Two flat frame plates of a spraying drone lie 68 mm apart, face to face. Between neighbouring arm roots something must carry vertical shear from one root's region to the next, because tank and batteries hang at the side roots while the landing gear stands under the end roots.

Datum: the middle of the part's outer face, midway between the plates.
- Shear in a hard landing: about 700 N.
- Both plates have holes 11 mm inboard of the outer face and 54 mm either side of the middle: 4.2 mm in the lower plate, 4.5 mm in the upper.
- The upper plate goes on last and comes off for service, when nobody can reach inside with a spanner. The lower joint is permanent.
- The arm roots leave 140 mm of length.
- Spray mist gets in.
- 800 a year.

A channel does this with one blank and two bends: its web takes the shear and its flanges lie on the plates. I laser-cut it from 1.5 mm 5052-H32, which bends to a 3 mm inside radius without cracking, and anodise it.

It is 68 mm high to fill the gap and 130 mm long, inside the 140 mm allowed. The flanges are 18 mm wide, which leaves 7 mm from the hole centres to the edge.

The lower flange has 4.2 mm holes for rivets. The upper has 5.4 mm holes for M4 clinch nuts, so the upper plate can be screwed on from outside.

Two 36 mm holes in the web save weight. Across one of them 32 mm of height remains, so the mean shear stress is 700 / (32 x 1.5) = 15 MPa.

The part in CadQuery (millimetres):

```python
"""Shear web."""

import cadquery as cq

HULL_H = 68
HOLDER_T = 1.5
HOLDER_BEND = 3
LIP_W, LIP_HOLE, RIVET_HOLE = 18, 11, 4.2  # the flanges are riveted to the lower plate and screwed to the upper
SHEAR_L = 130
SHEAR_FIX = 54
SHEAR_HOLES = (26, 36)


def both(half):
    return (-half, half)


CLINCH_HOLE = 5.4


def channel(width, height, radius, length):
    """A bent channel along y that opens toward -x; width is over its flanges, and x = 0 on the outer face of its web."""
    start = cq.Workplane("XY", origin=(-height, 0, 0))
    outside = (
        start.box(height, length, width, centered=(False, True, True))
        .edges("|Y and >X")
        .fillet(radius + HOLDER_T)
    )
    inside = (
        start.box(height - HOLDER_T, length, width - 2 * HOLDER_T, centered=(False, True, True))
        .edges("|Y and >X")
        .fillet(radius)
    )
    return outside.cut(inside)


def make_shear_web():
    """A channel that leads the weight of tank and packs from the side roots to the end roots, which stand on the gear; x = 0 on its outer face."""
    fixings = [(-LIP_HOLE, y) for y in both(SHEAR_FIX)]
    web_holes = (
        cq.Workplane("YZ")
        .pushPoints([(y, 0) for y in both(SHEAR_HOLES[0])])
        .circle(SHEAR_HOLES[1] / 2)
        .extrude(-HOLDER_T)
    )
    clinch_holes = cq.Workplane("XY").pushPoints(fixings).circle(CLINCH_HOLE / 2).extrude(HULL_H / 2)
    rivet_holes = cq.Workplane("XY").pushPoints(fixings).circle(RIVET_HOLE / 2).extrude(-HULL_H / 2)
    return (
        channel(HULL_H, LIP_W, HOLDER_BEND, SHEAR_L)
        .cut(web_holes)
        .cut(clinch_holes)
        .cut(rivet_holes)
    )


result = make_shear_web()
```
